The front half of a handheld meter's case (50,000 a year) holds a circuit board whose front face is 5.1 mm from the seam; in mm, with z from the seam, x from the centre and y from the end of the rubber feet (2.6 below this part), the board's 2×8 tapping screws are at (±11.5, 9.5) and (±18, 43.2), and the rear half's at (±20, 11) and (±23.2, 92.6), inside a 0.9×1.5 lip; posts on the rear half back the board at (±23, 85). A 47×40×1.5 lens lies over a 46×41.5 display, seen through 42×35 at y 70.2; six trapezoid keys, 8.4 high at y 22 and 33, rise to z 15 through a 0.3 film from a 48×26×1 mat, to be clamped and located by 1.6 holes at (-12, 42) and (8, 42). A 35×21×2 port plate, its outer face at y 96.7, takes 40 N inward; a USB-C socket, 8.94×3.26, opens at y 3.7, z 1.85, to a plug with a 12.35×6.5 grip; 1.3 of rubber covers the sides, and the case must survive 1 m falls at -10 to +50 °C.

Nearly everything here hangs from the inside of one wall, so the shell is a single ABS injection moulding, with ribs and bosses that all draw toward the seam. The sides are 2 mm thick and the raised face 2.5 mm, or 1.8 mm under the recess for the key film. Round the face, the front wall is 1.2 mm.

A rib round the display lands on the board and sets its height. A second rib stops 0.8 mm above the board and so squeezes the 1 mm key mat by 0.2 mm. Two pegs locate the mat. The ribs are 1.1 mm thick, to limit sink marks on the face. Screw bosses are 4.4 mm wide with 1.65 mm pilot holes.

The lens sits behind the window with a 2.5 mm rim all round for adhesive, and a 4 mm bevel opens the view. The port opening and the USB window are notches in the seam, so the tool needs no slides for them. A groove behind the port opening takes the plate's push over 2 mm of its edge.

The part in CadQuery (millimetres):

```python
"""Front shell."""

import cadquery as cq
import math

DRAFT, RIB_DRAFT, SHUT_DRAFT = 1, 0.5, 3
BOTTOM, TOP = 1.3, 100
BODY = [(24, BOTTOM, 5), (29.5, 11.3, 8), (31.4, TOP, 5), (0, TOP + 0.6, 600)]
FACE = [(7.4, 8.3, 1), (8.6, 7, 1), (23.2, 7, 2), (25.8, 12.4, 3), (26.5, 40.4, 3), (23.2, 44.6, 4), (23.2, 48.4, 4),
        (26.9, 52.8, 4), (27.8, 90.8, 3), (25.2, 97, 2), (13.1, 97, 1), (10.9, 94.6, 1)]
PANEL = [(7.7, 9.9, 1), (9.1, 8.4, 1), (22.2, 8.4, 1.5), (24.2, 12.4, 3), (24.9, 39.8, 3), (19.7, 46, 3)]
HORN_CORE = [(20.4, 95, 0), (29.4, 95, 0), (29.8, 99.5, 3), (25.3, 110.5, 1.5)]
HORN_POCKET = [(23, 98.6, 0.8), (28, 98.6, 0.8), (25.4, 105.6, 0.8)]
FACE_Z = 14
CORE_Z = 12.7
CEILING = 11.5
BAND_R = 3
ROOM_R = 0.8
ROOT_R = 0.5
ROOT_Z = CEILING + 0.2  # ribs and bosses start inside the wall
SKIN, WALL, RIB = 1.3, 2, 1.1
LIP, LIP_H, LIP_END, PLAY = 0.9, 1.5, 89, 0.1
WINDOW_W, WINDOW_H, WINDOW_R, WINDOW_Y, BEVEL_W, BEVEL_DEEP = 42, 35, 2, 70.2, 4, 1.4
POCKET_W, POCKET_H, POCKET_Y = 47.4, 44.4, 68.2
PANEL_DEEP = 0.7
KEY_Y = 27.5
KEY_H = 8.4
KEY_ROW = 5.5
KEY_R = 1.8
KEY_OUTER = 20.7
KEY_WIDE = 8.4
KEY_SLANT = 3.7
KEY_GAP = 3.1
KEY_PLAY = 0.25
MAT_W, MAT_H, MAT_T, SQUEEZE = 48, 26, 1, 0.2
PEGS, PEG_D = [(-12, 42), (8, 42)], 1.5  # offset, so that the mat goes in one way
BOARD_Z = 5.1
BOARD_T = 1.6
BOARD_BACK = BOARD_Z - BOARD_T
BOARD_SCREWS = [(s * x, y) for x, y in ((11.5, 9.5), (18, 43.2)) for s in (1, -1)]
CASE_SCREWS = [(s * x, y) for x, y in ((20, 11), (23.2, 92.6)) for s in (1, -1)]
PILOT_D = 1.65
BOSS_D = 4.4
USB_Z, USB_MOUTH, USB_W, USB_H, USB_GRIP_W, USB_GRIP_H = BOARD_BACK - 1.65, 3.7, 9.6, 3.7, 13, 7
PLATE_W, PLATE_H, PLATE_T, PLATE_Y, PLATE_EDGE = 35, 21, 2, 96.7, 2
OPENING_W, OPENING_H = 33, 15


def outline(corners, inset=0, z=0, mirrored=True):
    """A closed wire through counterclockwise corners (x, y, radius), which are the right half if mirrored."""
    corners = [*corners, *[(-x, y, r) for x, y, r in corners[::-1] if x and mirrored]]
    points = [cq.Vector(x, y, 0) for x, y, _ in corners]
    wire = cq.Workplane("XY", origin=(0, 0, z))
    for i, (_, _, r) in enumerate(corners):
        back = (points[i - 1] - points[i]).normalized()
        ahead = (points[(i + 1) % len(points)] - points[i]).normalized()
        middle = (back + ahead).normalized()
        half = back.getAngle(ahead) / 2
        side = 1 if ahead.cross(back).z > 0 else -1  # -1 at a hollow corner
        corner = points[i] + middle * (side * inset / math.sin(half))
        if r:
            r -= side * inset
        start = corner + back * (r / math.tan(half))
        wire = wire.lineTo(start.x, start.y) if i else wire.moveTo(start.x, start.y)
        if r:
            wire = wire.threePointArc(corner + middle * (r / math.sin(half) - r), corner + ahead * (r / math.tan(half)))
    return wire.close()


def prism(corners, z0, z1, inset=0, slope=DRAFT, mirrored=True):
    """An outline raised from z0 to z1, with draft."""
    base = outline(corners, inset, z0, mirrored)
    if not slope:
        return base.extrude(z1 - z0)
    end = outline(corners, inset + abs(z1 - z0) * math.tan(math.radians(slope)), z1, mirrored)
    return cq.Workplane(obj=cq.Solid.makeLoft([base.val(), end.val()], True))


def block(w, h, y, z0, z1, r=0, slope=DRAFT):
    """A block of w x h at z0 that narrows toward z1."""
    if r:
        return prism([(w / 2, y - h / 2, r), (w / 2, y + h / 2, r)], z0, z1, slope=slope)
    return cq.Workplane("XY", origin=(0, y, z0)).rect(w, h).extrude(z1 - z0, taper=slope)


def pins(places, d, z0, z1, slope=RIB_DRAFT):
    """Round pins of diameter d at z0 that narrow toward z1."""
    height = abs(z1 - z0)
    pin = cq.Solid.makeCone(d / 2, d / 2 - height * math.tan(math.radians(slope)), height,
                            cq.Vector(0, 0, 0), cq.Vector(0, 0, 1 if z1 > z0 else -1))
    return cq.Workplane("XY").pushPoints([(x, y, z0) for x, y in places]).eachpoint(lambda place: pin.moved(place))


def slab(inset, height, radius):
    """The body's outline, drafted, with a round upper edge."""
    return prism(BODY, 0, height, inset).faces(">Z").edges().fillet(radius)


def room():
    return slab(SKIN + WALL, CEILING, ROOM_R)


def horn_pockets():
    return prism(HORN_POCKET, 0, CEILING - 1, mirrored=False).mirror("YZ", union=True)


def shell_form():
    """The outside of both shells: a core for the bumper, and the dark face that stands through it."""
    return (
        slab(SKIN, CORE_Z, BAND_R - 1)
        .union(prism(HORN_CORE, 0, CORE_Z - 0.5, mirrored=False).mirror("YZ", union=True))
        .union(prism(FACE, CEILING, FACE_Z, slope=0))
    )


def half_shell():
    """A hollow half with the groove that takes the port plate."""
    groove_y, x = PLATE_Y - PLATE_T / 2, PLATE_W / 2 + RIB + 0.3
    return (
        shell_form()
        .cut(room())
        .cut(horn_pockets())
        .union(prism([(x, PLATE_Y - PLATE_T - RIB - 0.3, 2), (x, PLATE_Y + RIB + 0.3, 0)], 0, ROOT_Z, slope=-RIB_DRAFT))
        .cut(block(PLATE_W + 0.4, PLATE_T + 0.3, groove_y, 0, PLATE_H / 2 + PLAY, slope=RIB_DRAFT))
        .cut(block(OPENING_W - 0.4, 3.4, groove_y - 1.4, 0, PLATE_H / 2 - PLATE_EDGE, slope=RIB_DRAFT))
        .cut(block(6, PLATE_T + 0.3, groove_y, 0, CEILING - 0.2, slope=RIB_DRAFT))  # room for the plate's gate
        # notches in the parting for the ports and the charging plug
        .cut(block(OPENING_W, 9, TOP, 0, OPENING_H / 2, slope=SHUT_DRAFT))
        .cut(block(USB_GRIP_W, 8, USB_MOUTH - 4, 0, USB_GRIP_H / 2 + USB_Z, slope=SHUT_DRAFT))
    )


def key_outlines():
    """Corners of the six keys: trapezoids, with the lower row mirroring the upper."""
    near, far = KEY_ROW - KEY_H / 2, KEY_ROW + KEY_H / 2
    middle = [(-KEY_WIDE, far), (-KEY_WIDE + KEY_SLANT, near), (KEY_WIDE - KEY_SLANT, near), (KEY_WIDE, far)]
    outer = [(KEY_WIDE + KEY_GAP, far), (KEY_WIDE + KEY_GAP - KEY_SLANT, near), (KEY_OUTER, near), (KEY_OUTER, far)]
    return [[(sx * x, KEY_Y + sy * y, KEY_R) for x, y in shape[::sx * sy]]
            for sy in (1, -1) for sx, shape in ((-1, outer), (1, middle), (1, outer))]


def roots(part):
    """The edges where bosses and ribs stand on the inside of a shell."""
    ceiling = [face for face in part.faces().vals() if abs(face.Center().z - CEILING) < 0.01]
    return [edge for wire in max(ceiling, key=lambda face: len(face.innerWires())).innerWires() for edge in wire.Edges()]


def usb_window():
    return block(USB_W, 5, USB_MOUTH, 0, USB_Z + USB_H / 2, slope=SHUT_DRAFT)


def make_front_shell():
    # rebate for the lip, which leaves the wall whole behind the plug's recess
    rebate = (
        prism(BODY, 0, LIP_H + 0.2, SKIN + WALL - LIP - PLAY)
        .cut(block(USB_GRIP_W + 2.4, 8, USB_MOUTH, 0, LIP_H + 0.2, slope=-DRAFT))
        .cut(cq.Workplane("XY", origin=(0, LIP_END + 0.5, 0)).box(80, 20, 10, centered=(True, False, True)))
    )
    part = half_shell().cut(rebate)

    # screen pocket, and the rib that clamps the keypad
    for w, h, y, z in ((POCKET_W, POCKET_H, POCKET_Y, BOARD_Z), (MAT_W - 3.6, MAT_H - 3.4, KEY_Y, BOARD_Z + MAT_T - SQUEEZE)):
        rib = block(w + 2 * RIB, h + 2 * RIB, y, ROOT_Z, z, 1 + RIB, slope=RIB_DRAFT)
        part = part.union(rib.cut(block(w + 0.1, h + 0.1, y, z, ROOT_Z, 1, slope=RIB_DRAFT)))

    part = (
        part.union(pins(BOARD_SCREWS, BOSS_D, ROOT_Z, BOARD_Z))
        .union(pins(CASE_SCREWS, BOSS_D, ROOT_Z, 0))
        .union(pins(PEGS, PEG_D + 0.1, ROOT_Z, BOARD_Z + 0.2))
    )
    part = part.newObject(roots(part)).fillet(ROOT_R)
    part = (
        part.cut(pins(BOARD_SCREWS, PILOT_D, BOARD_Z, CEILING + 0.6))
        .cut(pins(CASE_SCREWS, PILOT_D, 0, CEILING))
        .cut(usb_window())
        .cut(prism(PANEL, FACE_Z - PANEL_DEEP, FACE_Z, slope=-5))
    )
    for key in key_outlines():
        part = part.cut(prism(key, CEILING, FACE_Z, -KEY_PLAY, -DRAFT, False))

    # window, with a bevel around it
    bevel = math.degrees(math.atan2(BEVEL_W, BEVEL_DEEP))
    return (
        part.cut(block(WINDOW_W, WINDOW_H, WINDOW_Y, CEILING, FACE_Z, WINDOW_R, slope=0))
        .cut(block(WINDOW_W, WINDOW_H, WINDOW_Y, FACE_Z - BEVEL_DEEP, FACE_Z, WINDOW_R, slope=-bevel))
    )


result = make_front_shell()
```
